This strip closes the belly of a light aircraft's equipment bay ahead of the hatch and carries the outside switches and sockets. Measure x forward from the wing's leading edge and y to the right of the centreline. The hatch edge stands at x 236, the nose skin's lower edge laps on from x 272, and the belly is flat up to x 283. Ribs 2 mm thick cross at y ±64, ±192 and ±320 and may be notched 5 mm deep; end ribs face each other at y ±447. On x 256 sit a 12 mm switch at y 100, a 10 x 21 mm arming socket at 156, a 6 mm switch at 226, an 8 x 16 mm charge socket at 282 and a 6.4 mm aerial at -256. Three hatch latches at y 0 and ±390 pull with 12 N each, and the arming plug is pulled out with 50 N. Six are needed a year, for dry weather.

The sill is a flat strip with five openings, so I laser-cut it from 3 mm plywood. Wood bonds straight to the ribs and insulates the terminals.

It runs from x 237.5 to 279. That leaves 1.5 mm to the hatch, gives the nose skin a 7 mm glue land and stays on the flat belly. At 894 mm long it fills the space between the end ribs.

The arming plug is the hard case. 50 N at y 156, between ribs at 65 and 191, gives 1,264 N mm. The socket opening leaves 31.2 mm of width, so the stress is 1,264 / (31.2 x 9 / 6) = 27 MPa. Three-ply birch bears about 60 MPa along its face grain but only about 10 across it, so the strip must be cut with the face grain along its 894 mm. A latch pulling mid-bay gives only about 6 MPa.

Round holes have 0.1 to 0.2 mm of play on the diameter, and the rectangular ones 0.3 mm. All five lie between ribs.

The model, in CadQuery:

```python
"""Front sill."""

import cadquery as cq

MODULE = 900  # span over the outer faces of the end ribs
GLUE = 0.1  # play on the diameter of the aerial's hole; the switches get twice as much
RIB_PLAY = 0.3
END_RIB_T = 3
HATCH_HINGE_X = -46
HATCH_L = 282
FRONT_SILL = (HATCH_HINGE_X + HATCH_L + 1.5, 279)
SILL_T = 3
SILL_ROW_X, ISOLATOR_OUT, ARMING_OUT, MAIN_SWITCH_OUT, CHARGE_OUT, WHIP_OUT = 256, 100, 156, 226, 282, -256
ARMING_SIZE = (10, 21)
CHARGE_SIZE = (8, 16)
ISOLATOR = (12, 12, (17.5, 29, 20), (6.3, 0.8, 8), 10)
MAIN_SWITCH = (6, 9, (7.9, 13.2, 9.7), (2, 0.8, 4.2), 4.7)
AERIAL_D = 6.4
CENTRE_INNER = MODULE - 2 * END_RIB_T


sill = (
    cq.Workplane("XY")
    .center(sum(FRONT_SILL) / 2, 0)
    .rect(FRONT_SILL[1] - FRONT_SILL[0], CENTRE_INNER)
    .extrude(SILL_T / 2, both=True)
)
for out, d in ((ISOLATOR_OUT, ISOLATOR[0] + 2 * GLUE), (MAIN_SWITCH_OUT, MAIN_SWITCH[0] + 2 * GLUE), (WHIP_OUT, AERIAL_D + GLUE)):
    sill = sill.cut(cq.Workplane("XY").center(SILL_ROW_X, out).circle(d / 2).extrude(SILL_T, both=True))
for out, (w, h) in ((ARMING_OUT, ARMING_SIZE), (CHARGE_OUT, CHARGE_SIZE)):
    sill = sill.cut(cq.Workplane("XY").center(SILL_ROW_X, out).rect(w + RIB_PLAY, h + RIB_PLAY).extrude(SILL_T, both=True))

result = sill
```
